- Ties two mast uprights together; used at three heights, 600 a year in all.
- Datum: the member's middle; x across, y toward the mast, z up.
- Steel side plates stand 584 apart. A control box lies on the face y = −30, the mast posts on y = 30.
- At every height the box has 7 mm holes at x ±215, z 0.
- Top member: a bracket in front has 9 mm holes at x ±45, z −9 and 17. A second bracket underneath has 6.6 mm holes at x 141, y ±12.
- Middle member: a plate underneath has M12 threads at x ±65 and ±165, y −7. Through it two chains pull up with 8.1 kN each at x ±115, y 96.

The chains pull 96 mm off the middle, so the member is twisted with 16.2 kN × 96 mm = 1.56 kN m as well as bent. A closed section suits that. I take rectangular tube, 60 × 80 × 6 in S355, sawn to 584.

Each end takes half the twist: 0.78 kN m / (2 × 54 × 74 × 6) = 16 MPa of shear. Bending adds about 67 MPa at the drilled section: 8.1 kN × 177 mm = 1.43 kN m, on the 21.4 cm³ that the rounded corners and the holes leave.

The box and both brackets screw straight into tapped holes in the 6 mm wall, M6 and M8. The M12 screws come down through the tube. Their holes are 13 mm in the lower wall and 20.5 in the upper, so a sleeve can stand inside and take the clamping force that would otherwise squeeze the tube.

All three members get the same drilling. A few holes stay empty, but there is one part to stock and no way to fit it at the wrong height.

The model, in build123d:

```python
"""Cross tube."""

from build123d import *

PLATE = 8
WALL_Y = 432
POST_Y = WALL_Y + PLATE
CROSS = (60, 80)
CROSS_WALL = 6
CROSS_L = 584
CONSOLE_SCREW_X = 215
LOOM_GLAND_X = 141
LOOM_BRACKET_HOLES = (0, 24)
ANCHOR_SCREW_X, ANCHOR_SCREW_Y, ANCHOR_SLEEVE = (-165, -65, 65, 165), 403, (20, 13)
ARM_BRACKET_SCREWS = (90, 26)
HUNG = (Align.CENTER, Align.CENTER, Align.MAX)
SIDES = (1, -1)


def grid(pitch, centre=(0, 0)):
    """The corners of a hole pattern; two holes where one pitch is 0."""
    return sorted({(centre[0] + i * pitch[0] / 2, centre[1] + j * pitch[1] / 2) for i in SIDES for j in SIDES})


def facing(point, normal, across=None):
    """The place of a screw or fitting whose z axis points along normal."""
    return Location(Plane(point, x_dir=across, z_dir=normal))


def drill(places, d, depth):
    """Holes from each place, against its z axis."""
    with Locations(*places):
        Cylinder(d / 2, depth, align=HUNG, mode=Mode.SUBTRACT)


ARM_BRACKET_HOLES = grid(ARM_BRACKET_SCREWS, (0, 4))  # about the middle of a cross tube


def tube(size, wall, length, radius):
    """Rectangular hollow section along z, from z = 0."""
    with BuildPart() as piece:
        with BuildSketch():
            RectangleRounded(*size, radius)
            if radius > wall:
                RectangleRounded(size[0] - 2 * wall, size[1] - 2 * wall, radius - wall, mode=Mode.SUBTRACT)
            else:
                Rectangle(size[0] - 2 * wall, size[1] - 2 * wall, mode=Mode.SUBTRACT)
        extrude(amount=length)
    return piece.part


SLEEVE_HOLES = [Pos(x, ANCHOR_SCREW_Y - POST_Y + CROSS[0] / 2, CROSS[1] / 2) for x in ANCHOR_SCREW_X]

with BuildPart() as cross:
    with Locations(facing((-CROSS_L / 2, 0, 0), (1, 0, 0), (0, 1, 0))):
        add(tube(CROSS, CROSS_WALL, CROSS_L, 2 * CROSS_WALL))
    drill([facing((s * CONSOLE_SCREW_X, -CROSS[0] / 2, 0), (0, -1, 0)) for s in SIDES], 6, CROSS_WALL)  # M6
    drill([Pos(x, y, -CROSS[1] / 2) * Rot(180, 0, 0) for x, y in grid(LOOM_BRACKET_HOLES, (LOOM_GLAND_X, 0))], 6, CROSS_WALL)  # M6; one drilling serves all three tubes
    drill([facing((x, -CROSS[0] / 2, z), (0, -1, 0)) for x, z in ARM_BRACKET_HOLES], 8, CROSS_WALL)  # M8
    drill(SLEEVE_HOLES, ANCHOR_SLEEVE[1], CROSS[1])
    drill(SLEEVE_HOLES, ANCHOR_SLEEVE[0] + 0.5, CROSS_WALL)

result = cross.part
```
